- Soft grip on a cable cutter's moving handle.
- Datum: handle pin; the hand is toward −x, and +y is the outer side, where the hand bears.
- It covers a steel channel 14 mm wide, of 2.28 mm sheet, open toward −y and ending at x = −182. The channel's back lies at y = 11 (x = −55), 9.6 (−88), 5.3 (−138) and 11 (−182). Its open edges lie at y = −9.4 (x = −53.5), −6.9 (−86), −8.3 (−146) and −1.8 (−175).
- With the handles shut, the other grip's face lies at y = −12.5 near x = −54, and falls away to −21.5 at x = −131.
- A hand pressing 350 N, centred at x = −150, must not slide forward past x = −65. Whatever stops it must stand out at least 18 mm.
- Wet gloves, mud, oil. No insulation needed.
- 20,000 pieces a year.

Nothing may creep along the steel under a wet glove, so I mould TPE straight over the channel. It wraps the outside and lines the inside with 1.5 mm, which thins to about 1.2 mm at the steel's open edges, because the groove flares to release its core. The rest of the channel stays an open groove, because a solid filling would be thick, slow to cool and prone to sink.

The grip runs from x = −53.5 to −197.5, 15.5 mm past the end of the steel. It is 17.6 mm wide over most of its length, which leaves 1.8 mm on each side of the channel. Its front end is a square cuff, where the mould can shut off on the steel. At that end it clears the other grip by about 1.5 mm.

The guard is a tongue 28 mm wide and 7.2 mm thick, with a rounded rim. It stands nearly 21 mm out from the grip's back and is blended into it with a 2.5 mm radius.

The part in FreeCAD (millimetres):

```python
"""Moving grip."""

import math
import FreeCAD as App
import Part
from FreeCAD import Vector


def polar(r, angle, about=(0, 0)):
    return about[0] + r * math.cos(math.radians(angle)), about[1] + r * math.sin(math.radians(angle))


SHEET = 2.28
HANDLE_W, HANDLE_R = 14, 6.5
MOVING_CHANNEL = (-28.5, 11.2), (-55, 11), (-88, 9.6), (-112, 7.8), (-138, 5.3), (-160, 6.8), (-182, 11), (-194, 12)
MOVING_EDGE = (-36, 13), (-36, -11), (-86, -6.5, 150), (-146, -9.5, 100), (-182, 0, 4), (-182, 16)  # the stretch inside the grip
MOVING_GRIP = ((-53.5, -11, 12.5, 8.5), (-77, -9, 12, 8.8), (-89, -8.5, 11.5, 8.8), (-112, -9.5, 9.5, 8.8), (-138, -10.5, 7, 8.8), (-152, -9.5, 8, 8.8),
               (-168, -6.5, 10, 8.8), (-185, -1, 13.5, 8.5), (-192, 2, 12.5, 6), (-196, 5, 11.2, 3.5), (-197.5, 7.8, 9.4, 0.9))
MOVING_GUARD = (-67.5, 33)
GUARD_L, GUARD_T, GUARD_CROWN, GUARD_RIM, GUARD_BLEND = 41, 7.2, 150, 3.2, 2.5
COAT = 1.5  # inside the channels


def rounded(corners):
    bends = []
    for before, corner, after in zip(corners[-1:] + corners[:-1], corners, corners[1:] + corners[:1]):
        point = Vector(*corner[:2])
        radius = corner[2] if len(corner) > 2 else 0
        if radius:
            a = (Vector(*before[:2]) - point).normalize()
            b = (Vector(*after[:2]) - point).normalize()
            half = a.getAngle(b) / 2
            reach = radius / math.tan(half)
            middle = point + (a + b).normalize() * (radius / math.sin(half) - radius)
            bends.append([point + a * reach, middle, point + b * reach])
        else:
            bends.append([point])

    edges = []
    for bend, following in zip(bends, bends[1:] + bends[:1]):
        if len(bend) == 3:
            edges.append(Part.Arc(*bend).toShape())
        edges.append(Part.LineSegment(bend[-1], following[0]).toShape())
    return Part.Wire(edges)


def section(x, belly, back, half, back_r, belly_r=0, flare=0):
    """The outline across a handle at x."""
    outline = rounded([(belly, -half - flare, belly_r), (back, -half, back_r), (back, half, back_r), (belly, half + flare, belly_r)])
    outline.Placement = App.Placement(Vector(x, 0, 0), App.Rotation(Vector(1, 1, 1), 120))  # x to y, y to z
    return outline


def channel(spine, inset=0, flare=0):
    """The solid that a channel wraps, inset from its outside. It reaches well past the open side."""
    x, y = spine[0]
    wide = section(x, -20, y - inset, HANDLE_W / 2 - inset, HANDLE_R - inset, flare=flare)
    points = [Vector(*p) for p in spine]
    path = Part.BSplineCurve()
    path.interpolate(Points=points, InitialTangent=Vector(-1, 0, 0), FinalTangent=(points[-1] - points[-2]).normalize())
    return Part.Wire([path.toShape()]).makePipeShell([wide], True, False)


def pressing(spine, edge):
    outline = Part.Face(rounded(edge)).translated(Vector(0, 0, -HANDLE_W))
    side = outline.extrude(Vector(0, 0, 2 * HANDLE_W))
    return channel(spine).common(side).cut(channel(spine, SHEET))


def even(rows, step=3.5):
    """Rows at even steps, on curves that pass through the given ones without overshoot."""
    steps = [math.dist(a, b) for a, b in zip(rows, rows[1:])]
    rates = [[(v - u) / h for u, v in zip(a, b)] for a, b, h in zip(rows, rows[1:], steps)]
    slopes = [rates[0], *([2 * p * q / (p + q) if p * q > 0 else 0 for p, q in zip(a, b)] for a, b in zip(rates, rates[1:])), rates[-1]]
    count = round(sum(steps) / step)
    for i in range(count + 1):
        s, k = i * sum(steps) / count, 0
        while k < len(steps) - 1 and s > steps[k]:
            s, k = s - steps[k], k + 1
        t, h = s / steps[k], steps[k]
        yield [(1 - t) ** 2 * ((1 + 2 * t) * a + t * h * p) + t * t * ((3 - 2 * t) * b + (t - 1) * h * q) for a, b, p, q in zip(rows[k], rows[k + 1], slopes[k], slopes[k + 1])]


def arc(*points):
    """An arc through three (x, z) points."""
    return Part.Arc(*[Vector(x, 0, z) for x, z in points]).toShape()


def guard():
    """A slightly crowned tongue with a round rim, its tip at y = 0."""
    centre = GUARD_T / 2 - GUARD_CROWN
    rim = math.sqrt((GUARD_CROWN - GUARD_RIM) ** 2 - centre ** 2)  # height of the rim's centre
    half = rim + GUARD_RIM
    straight = GUARD_L / 2 - half
    angle = math.degrees(math.atan2(rim, -centre))
    x, z = polar(GUARD_CROWN, angle, (centre, 0))  # where the crown meets the rim
    mid_x, mid_z = polar(GUARD_CROWN, angle / 2, (centre, 0))

    end = Part.Face(Part.Wire([
        arc((-GUARD_T / 2, 0), (-mid_x, mid_z), (-x, z)),
        arc((-x, z), (0, half), (x, z)),
        arc((x, z), (mid_x, mid_z), (GUARD_T / 2, 0)),
        Part.LineSegment(Vector(GUARD_T / 2, 0, 0), Vector(-GUARD_T / 2, 0, 0)).toShape(),
    ])).revolve(Vector(0, 0, 0), Vector(-1, 0, 0), 180)
    middle = Part.Face(Part.Wire([
        arc((-x, -z), (-GUARD_T / 2, 0), (-x, z)),
        arc((-x, z), (0, half), (x, z)),
        arc((x, z), (GUARD_T / 2, 0), (x, -z)),
        arc((x, -z), (0, -half), (-x, -z)),
    ])).extrude(Vector(0, -2 * straight, 0))
    tongue = middle.fuse(end).fuse(end.mirror(Vector(0, -straight, 0), Vector(0, 1, 0)))
    return tongue.translated(Vector(0, -half, 0))


def grip_body(rows, guard_at):
    sections = [section(x, belly, back, half, 0.96 * half, 0.38 * half) for x, belly, back, half in even(rows)]
    grip = Part.makeLoft(sections, True, False, False, 8)
    tongue = guard().translated(Vector(*guard_at))

    def on_both(edge):
        point = Part.Vertex(edge.valueAt((edge.FirstParameter + edge.LastParameter) / 2))
        return point.distToShape(grip)[0] < 0.01 and point.distToShape(tongue)[0] < 0.01

    body = grip.fuse(tongue)
    return body.makeFillet(GUARD_BLEND, [edge for edge in body.Edges if on_both(edge)])


def hollow(rows, spine):
    """The groove of a grip inside its channel; it ends a little short of the tip."""
    end = Part.makeBox(50, 100, 100, Vector(-50, -50, -50))
    end = end.rotated(Vector(0, 0, 0), Vector(0, 0, 1), math.degrees(math.atan2(-0.3, 1)))
    end = end.translated(Vector(rows[-1][0] + 6, rows[-1][1], 0))
    return channel(spine, SHEET + COAT, flare=0.5).cut(end)


result = (
    grip_body(MOVING_GRIP, MOVING_GUARD)
    .cut(hollow(MOVING_GRIP, MOVING_CHANNEL))
    .cut(pressing(MOVING_CHANNEL, MOVING_EDGE))
)
Part.show(result)
```
